Warm air leaves a field robot's electronics box through four slots in its side wall, and rain or a hose must not get in the same way. The slots cover 30 mm across and 31.5 mm up about one middle point, the wall is 1.5 mm sheet with M3 holes at ±25.5 mm across and ±12.5 mm up, and about 4 m³/h must pass. A lid ear of 6.5 mm radius sits 30 mm to one side and 24 mm above the same middle and has to slide past; ten are needed a year.

Rain comes from above and from the sides, so the cover is closed there and open only below. Folded sheet would leave seams at the top corners. At ten a year, milling it from one block of 6061 costs no tooling and leaves none.

The hood is 36 mm wide, 42 mm high and 15 mm deep. Its lower edge hangs about 5 mm below the lowest slot. The mouth is 33 × 13.5 mm, so 4 m³/h leaves at about 2.5 m/s. Open, the hood does not stop a hose aimed up from below: the front ends 5.25 mm under the lowest slot and 13.5 mm off the wall, so a jet that rises steeper than about 21° goes straight in. Two lips inside, to hide the slots from below, would have to overlap; one gap would then be under half the mouth, and the air would pass it at 5 m/s or more. So each hood is supplied with a closed-cell foam plug, 35 × 15 mm and 45 mm long, which the mouth squeezes by 2 mm across and 1.5 mm in depth. It is pushed up to the roof before washing, with the robot switched off, and covers all four slots; it is pulled out by its last 8 mm before the next start. Left in, it would stop the cooling air, so the foam is red and its end stays in sight. Without the plug, the hood must not be hosed from below. Cheeks and front are 1.5 mm thick and the roof is 5 mm. Inner corners have a 5.5 mm radius, which a stout cutter can reach.

A seat 1.4 mm deep in the back takes 2 mm foam, and the feet beside it touch the wall and so set the squeeze. The feet are 3 mm thick and carry the four screws. Their corners are cut back 7.5 mm, which clears the lid's ear by about 1 mm.

CAD program (FreeCAD, mm):

```python
"""Vent hood; a red foam plug fills it for washing."""

import FreeCAD as App
import Part
from FreeCAD import Vector

CLEAR = {3: 3.4, 4: 4.5, 5: 5.5, 6: 6.6}
FOAM_PLAY = 0.5
SHEET = 1.5
HOOD_SIZE = (36, 42, 15)
HOOD_FOOT = 12
HOOD_FOOT_T = 3
HOOD_FOOT_CUT = 7.5
HOOD_SCREW_SPAN = 0.6
HOOD_SEAL = 5
HOOD_CORNER = 5.5
HOOD_GASKET_GAP = 1.4


def grid_of(pitch_x, pitch_y, x=0, y=0):
    return [(x + a * pitch_x / 2, y + b * pitch_y / 2) for a in (-1, 1) for b in (-1, 1)]


def hood_screws(size, middle=(0, 0)):
    return grid_of(size[0] + HOOD_FOOT + 2 * SHEET, round(HOOD_SCREW_SPAN * size[1]), *middle)


def hood_edge(size):
    """The feet's corners are cut back, to pass the lid's ear."""
    x, y = size[0] / 2 + HOOD_FOOT, size[1] / 2
    c = HOOD_FOOT_CUT
    points = [
        Vector(x, c - y, 0),
        Vector(x, y - c, 0),
        Vector(x - c, y, 0),
        Vector(c - x, y, 0),
        Vector(-x, y - c, 0),
        Vector(-x, c - y, 0),
        Vector(c - x, -y, 0),
        Vector(x - c, -y, 0),
    ]
    return Part.Face(Part.makePolygon(points + points[:1]))


def hood_room(size):
    """Under the roof and between the cheeks; it runs out below."""
    width = size[0] - 2 * SHEET
    length = size[1] + HOOD_CORNER
    top = size[1] / 2 - HOOD_SEAL
    room = Part.makeBox(width, length, size[2] - SHEET, Vector(-width / 2, top - length, 0))
    return room.makeFillet(HOOD_CORNER, [e for e in room.Edges if e.BoundBox.ZLength > 1])


def hood_seat(size):
    """The width of the gasket's seat between the feet."""
    return size[0] + 2 * (HOOD_SEAL + FOAM_PLAY - SHEET)


size = HOOD_SIZE

hood = Part.makeBox(*size, Vector(-size[0] / 2, -size[1] / 2, 0))
hood = hood.fuse(hood_edge(size).extrude(Vector(0, 0, HOOD_FOOT_T))).removeSplitter()
hood = hood.cut(hood_room(size))
seat = hood_seat(size)
hood = hood.cut(Part.makeBox(seat, size[1], HOOD_GASKET_GAP, Vector(-seat / 2, -size[1] / 2, 0)))
for x, y in hood_screws(size):
    hood = hood.cut(Part.makeCylinder(CLEAR[3] / 2, size[2], Vector(x, y, 0)))

result = hood.removeSplitter()
Part.show(result)
```
